Background: a conveyor table's side is closed by a removable panel, through which all cables and hoses arrive from a control cabinet.

Requirements, with the datum at the middle of the table's opening, x to the right and z up, seen from outside:

- The opening is 525.5 mm wide and 430 mm high.
- Behind it, M5 threads lie at x ±247.75, z ±200.
- A cable duct of 150 × 100 mm outside and 2 mm wall butts against the outer face, centred at x −22.75, z −65.
- The duct's flange has four M5 threads, 176 mm apart across and 126 mm up. A cable-grip frame with the same hole pattern sits on the inner face.
- The duct weighs about 3 kg and is also held at its other end.
- Paint mist and wiping with cleaner.
- Make 30 a year.

The panel covers an opening and is pinched between the duct's flange and the cable grip, which stiffen it where the load comes in. Flat 1.5 mm DC01 is therefore enough, laser cut and powder coated, with no folds.

It measures 521.5 × 426 mm, 2 mm clear of the opening on every side, which takes up the welded table's error and the coating. Corners are rounded to 3 mm.

The port is 146 × 96 mm, the duct's own inside, so cables meet no ledge as they are pulled through. Four 5.5 mm holes around it let the same screws pass through grip and panel into the duct's flange. Four more at the corners fix the panel to the table.

CAD program (FreeCAD, mm):

```python
"""Trunk panel."""

import FreeCAD as App
import Part
from FreeCAD import Vector

TABLE_RAIL_TUBE = (50, 100, 2.5)
TABLE_LEG_TUBE = (70, 50, 2.5)
SHEET = 1.5
CLEAR = {3: 3.4, 4: 4.5, 5: 5.5, 6: 6.6, 8: 9, 10: 11, 12: 13.5}
FRAME_X = 853
TABLE_END = 1460
TABLE_BOTTOM = 150
TABLE_TOP = 780
TABLE_Z = (TABLE_BOTTOM + TABLE_TOP) / 2
FLANGE_T = 10
TABLE_START, LEG_START = FRAME_X + SHEET + FLANGE_T, TABLE_END - TABLE_LEG_TUBE[0]
TABLE_X, TABLE_L = (TABLE_START + LEG_START) / 2, LEG_START - TABLE_START
PANEL_H = TABLE_TOP - TABLE_BOTTOM - 2 * TABLE_RAIL_TUBE[1]
PANEL_GAP = 2
PANEL_SCREW = 15
TRUNK_TUBE = (100, 150, 2)
TRUNK_X = -1150
TRUNK_Z = 400
TRUNK_SCREWS = (176, 126)
Y = Vector(0, 1, 0)
BOTH = (-1, 1)


def corners(a, b):
    """The four corners of a centred rectangle."""
    return [(i * a / 2, j * b / 2) for i in BOTH for j in BOTH]


def holes(d, depth, points, way=Y):
    return [Part.makeCylinder(d / 2, depth, Vector(*p), way) for p in points]


def oblong(w, h, radius, t, point=(0, 0, 0)):
    """A plate with round corners that faces Y, centred on point in x and z."""
    x, y, z = point
    box = Part.makeBox(w, t, h, Vector(x - w / 2, y, z - h / 2))
    return box.makeFillet(radius, [e for e in box.Edges if e.BoundBox.YLength > t / 2])


def panel_screws(opening):
    return corners(opening - 2 * PANEL_SCREW, PANEL_H - 2 * PANEL_SCREW)


def inset_panel(opening):
    panel = oblong(opening - 2 * PANEL_GAP, PANEL_H - 2 * PANEL_GAP, 3, SHEET)
    return panel.cut(holes(CLEAR[5], SHEET, [(x, 0, z) for x, z in panel_screws(opening)]))


def trunk_port(x, y, z, t, screw_hole):
    """The trunk's opening and four screw holes in a wall that faces Y."""
    h, w, wall = TRUNK_TUBE
    opening = oblong(w - 2 * wall, h - 2 * wall, wall, t, (x, y, z))
    return [opening] + holes(screw_hole, t, [(x + u, y, z + v) for u, v in corners(*TRUNK_SCREWS)])


piece = inset_panel(TABLE_L)
piece = piece.cut(trunk_port(TRUNK_X + TABLE_X, 0, TRUNK_Z - TABLE_Z, SHEET, CLEAR[5]))

result = piece
Part.show(result)
```
